To move a drilling head along its arm, a handwheel's pinion must reach a rack that lies too far above it, and this gear bridges the gap. It turns on a fixed stud with a sealed 6001 bearing, 12 x 28 x 8 mm; from the stud's axis, the 12-tooth pinion, module 2, 20 degrees, profile shift +0.4, is 51 mm away, and the rack's pitch line is 38.2 mm above. The gear has a round recess in the head, 82.4 mm across, and 12 mm between the recess's floor and the arm; from that floor the bearing lies at 1.5 to 9.5 mm and the pinion's teeth at 1 to 11 mm. Moving the head takes 320 N, by hand and amid iron dust, on 200 machines a year.

Both distances are met by 39 teeth of module 2. With the pinion, (12 + 39) x 2 / 2 = 51 mm; and a profile shift of -0.4 brings the rack's pitch line from 39 to 38.2 mm. The shift balances the pinion's +0.4, and 39 teeth bear it without undercut. The gear is then 80.4 mm across and clears its recess by 1 mm all round.

It is 10 mm wide, like the pinion's teeth, which leaves 1 mm to the recess's floor and 1 mm to the arm.

The bearing is pressed in from the head's side, against a lip 1.5 mm thick with a 25 mm hole. The lip keeps the gear from creeping along the bearing into the recess.

At 320 N, a tooth 10 mm wide sees about 50 MPa of bending, and it moves only at hand speed. Plain C45 does without hardening. Rim and seat are turned in one chucking, and the teeth are hobbed from that seat, so they run true to the bearing.

CAD program (FreeCAD, mm):

```python
"""Idler gear. Its face toward the arm, with the lip, lies on z = 0; z points into the recess, whose floor is at z = 11."""

import FreeCAD as App
import Part
from FreeCAD import Vector
from math import acos, cos, degrees, pi, radians, sin, tan

SEAT = 0.007
MODULE, PRESSURE_ANGLE, BACKLASH = 2, 20, 0.15  # gears and racks
IDLER_TEETH = 39
PINION_SHIFT = 0.4
GEAR_W = 10
IDLER_BEARING, IDLER_LIP_D, IDLER_LIP_T = (12, 28, 8), 25, 1.5  # 6001


def polar(r, angle, z=0):
    return Vector(r * cos(radians(angle)), r * sin(radians(angle)), z)


def gear_outline(teeth, shift=0):
    """Involute teeth, one of them centred on +x."""
    pitch_r = MODULE * teeth / 2
    pressure = radians(PRESSURE_ANGLE)
    base_r, tip_r, root_r = pitch_r * cos(pressure), pitch_r + MODULE * (1 + shift), pitch_r - MODULE * (1.25 - shift)
    half = pi / 2 / teeth + (shift * MODULE * tan(pressure) - BACKLASH / 2) / pitch_r + tan(pressure) - pressure
    start_r = max(base_r, root_r)
    radii = [start_r + (tip_r - start_r) * (k / 4) ** 1.5 for k in range(5)]
    flank = [(r, degrees(half - tan(acos(base_r / r)) + acos(base_r / r))) for r in radii]
    step, foot, tip = 360 / teeth, flank[0][1], flank[-1][1]
    edges = []
    for k in range(teeth):
        mid = k * step
        rising = Part.BSplineCurve()
        rising.interpolate([polar(r, mid - a) for r, a in flank])
        falling = Part.BSplineCurve()
        falling.interpolate([polar(r, mid + a) for r, a in reversed(flank)])
        if root_r < start_r:
            edges.append(Part.LineSegment(polar(root_r, mid - foot), polar(start_r, mid - foot)).toShape())
        edges.append(rising.toShape())
        edges.append(Part.Arc(*[polar(tip_r, mid + a) for a in (-tip, 0, tip)]).toShape())
        edges.append(falling.toShape())
        if root_r < start_r:
            edges.append(Part.LineSegment(polar(start_r, mid + foot), polar(root_r, mid + foot)).toShape())
        edges.append(Part.Arc(*[polar(root_r, mid + a) for a in (foot, step / 2, step - foot)]).toShape())
    return Part.Face(Part.Wire(edges))


idler = gear_outline(IDLER_TEETH, -PINION_SHIFT).extrude(Vector(0, 0, GEAR_W))
idler = idler.cut(Part.makeCylinder(IDLER_LIP_D / 2, GEAR_W + 2, Vector(0, 0, -1)))
idler = idler.cut(Part.makeCylinder(IDLER_BEARING[1] / 2 - SEAT, GEAR_W, Vector(0, 0, IDLER_LIP_T)))

result = idler
Part.show(result)
```
